When a delivery robot docks, a sprung electrode presses on this part and charges the battery through it. Datum: front face of the plastic carrier plate, at the contact's centre; x sideways, outward positive.

- Current 4 A at 29.2 V, repeated docking every day.
- Contact face 28 mm out, to stand about 4 mm proud of the robot's shell; the shell's opening is 63 × 17 mm.
- A plastic tower backs the face: 56.5 × 15 mm at its foot, ending 27 mm out.
- Two M4 screws at x ±40 mm fix it to the plate, which is 3 mm thick.
- The lead ends in a standard 6.3 mm receptacle for a 0.8 mm tab, plugged on behind the plate through a slot at x −48.2 mm.
- Charging current must not depend on how tight the screws are.
- Indoor air, cleaning agents; 4,000 a year.

The lead's tab must be part of the contact itself, or the current would pass through a screwed joint. That settles the thickness: 0.8 mm, as the standard receptacle asks. Brass C260 bends well and conducts well; nickel plating protects the rubbing face.

The strip is laser-cut and bent into a hat. Its face is 60 × 14 mm and clears the shell's opening by 1.5 mm all round. The legs stand outside the tower. The back of the face lies 27.2 mm out, so it needs to give only 0.2 mm before the tower supports it, and thin brass is enough.

Feet 17 mm long carry the two screw holes. One foot continues into a tab 6.3 mm wide, bent back through the plate, with chamfered corners and a small hole for the receptacle's detent. Beside that hole the path is (6.3 − 1.8) × 0.8 = 3.6 mm², so 4 A makes 1.1 A/mm².

The model, in FreeCAD:

```python
"""Charge contact. The lead's receptacle grips a tab of the contact itself; the two screws carry no current."""

import math
import FreeCAD as App
import Part
from FreeCAD import Vector

CONTACT_W, CONTACT_L, CONTACT_OUT = 14, 60, 28
CONTACT_T, CONTACT_FOOT, CONTACT_TAB = 0.8, 17, 6.3  # IEC 61210 tab 6.3 x 0.8
CLEAR = {3: 3.4, 4: 4.5, 5: 5.5, 6: 6.6, 8: 9}
CONTACT_TAB_X = -(CONTACT_L / 2 + CONTACT_FOOT + 1.5 * CONTACT_T)


def fold(x, z, start, width, t):
    """A quarter bend of inner radius t round the line along y through (x, z), from the angle start on."""
    def point(radius, angle):
        a = math.radians(start + angle)
        return Vector(x + radius * math.cos(a), -width / 2, z + radius * math.sin(a))

    section = Part.Wire([
        Part.Arc(point(2 * t, 0), point(2 * t, 45), point(2 * t, 90)).toShape(),
        Part.LineSegment(point(2 * t, 90), point(t, 90)).toShape(),
        Part.Arc(point(t, 90), point(t, 45), point(t, 0)).toShape(),
        Part.LineSegment(point(t, 0), point(2 * t, 0)).toShape(),
    ])
    return Part.Face(section).extrude(Vector(0, width, 0))


def hat(top, rise, foot, width, t):
    """Two legs and two outward feet on a plate that is top wide outside."""
    plate = Part.makeBox(top - 4 * t, width, t, Vector(-top / 2 + 2 * t, -width / 2, rise - t))
    side = [
        fold(top / 2 - 2 * t, rise - 2 * t, 0, width, t),
        Part.makeBox(t, width, rise - 4 * t, Vector(top / 2 - t, -width / 2, 2 * t)),
        fold(top / 2 + t, 2 * t, 180, width, t),
        Part.makeBox(foot - t, width, t, Vector(top / 2 + t, -width / 2, 0)),
    ]
    return plate.multiFuse(side + [s.mirror(Vector(0, 0, 0), Vector(1, 0, 0)) for s in side])


t = CONTACT_T
contact = hat(CONTACT_L, CONTACT_OUT, CONTACT_FOOT, CONTACT_W, t)

tab_bend = fold(CONTACT_TAB_X + 1.5 * t, -t, 90, CONTACT_TAB, t)
x, y, end = CONTACT_TAB_X - t / 2, CONTACT_TAB / 2, -CONTACT_FOOT
tab = Part.Face(Part.makePolygon([
    Vector(x, -y, -t),
    Vector(x, y, -t),
    Vector(x, y, end + 1),
    Vector(x, y - 1, end),
    Vector(x, -y + 1, end),
    Vector(x, -y, end + 1),
    Vector(x, -y, -t),
])).extrude(Vector(t, 0, 0))
tab = tab.cut(Part.makeCylinder(0.9, t + 2, Vector(x - 1, 0, end + 4.5), Vector(1, 0, 0)))
contact = contact.multiFuse([tab_bend, tab]).removeSplitter()

for screw_x in (-(CONTACT_L + 20) / 2, (CONTACT_L + 20) / 2):
    contact = contact.cut(Part.makeCylinder(CLEAR[4] / 2, t + 1, Vector(screw_x, 0, -0.5)))

result = contact
Part.show(result)
```
